A scrubbing robot's brush deck hangs on two parallel links, one above the other. A pair of upright lugs on the deck, one each side of the links, takes their 8 mm pins, and this is one of the pair. The deck is a 3 mm plate of stainless steel, wet with alkaline cleaner. The pins lie 37 and 87 mm above its top face, on one vertical line. If a brush catches on the floor while the robot pushes at its hardest, the lower pin pulls each lug forward with 1.1 kN and the upper one pushes it back with 0.73 kN. The yearly need is 6,000.

The forces act in the plane of the links, so a flat plate standing in that plane is enough. I laser-cut it from 4 mm stainless 304: it welds straight to the deck and needs no coating that cleaner could creep under.

The outline tapers from 72 mm at the weld to a round top 12 mm above the upper pin. The worst place is the section through the lower hole. There the upper pin's 0.73 kN acts on a 50 mm lever, which gives 37 Nm. The plate is still about 54 mm wide, less the hole, so the stress is about 19 MPa.

The holes are 8.2 mm, loose enough to cut by laser and use without reaming. Cutting both in one pass also holds their 50 mm spacing, which keeps the deck parallel to the floor.

CAD program (CadQuery, mm):

```python
"""Deck lug."""

import cadquery as cq

PLATE = 4
DECK_Z = 65
LINK_DROP = 20
LINK_Z = (122, 172)
PIN_HOLE = 8.2

root = 0
half = 36
pins = [z - LINK_DROP - DECK_Z for z in LINK_Z]

tip = max(pins)
lug = (
    cq.Workplane("YZ")
    .polyline([(half, root), (11.5, tip + 12), (-11.5, tip + 12), (-half, root)])
    .close()
    .extrude(PLATE / 2, both=True)
    .edges("|X and >Z")
    .fillet(11)
)
holes = (
    cq.Workplane("YZ")
    .pushPoints([(0, z) for z in pins])
    .circle(PIN_HOLE / 2)
    .extrude(PLATE, both=True)
)

result = lug.cut(holes)
```
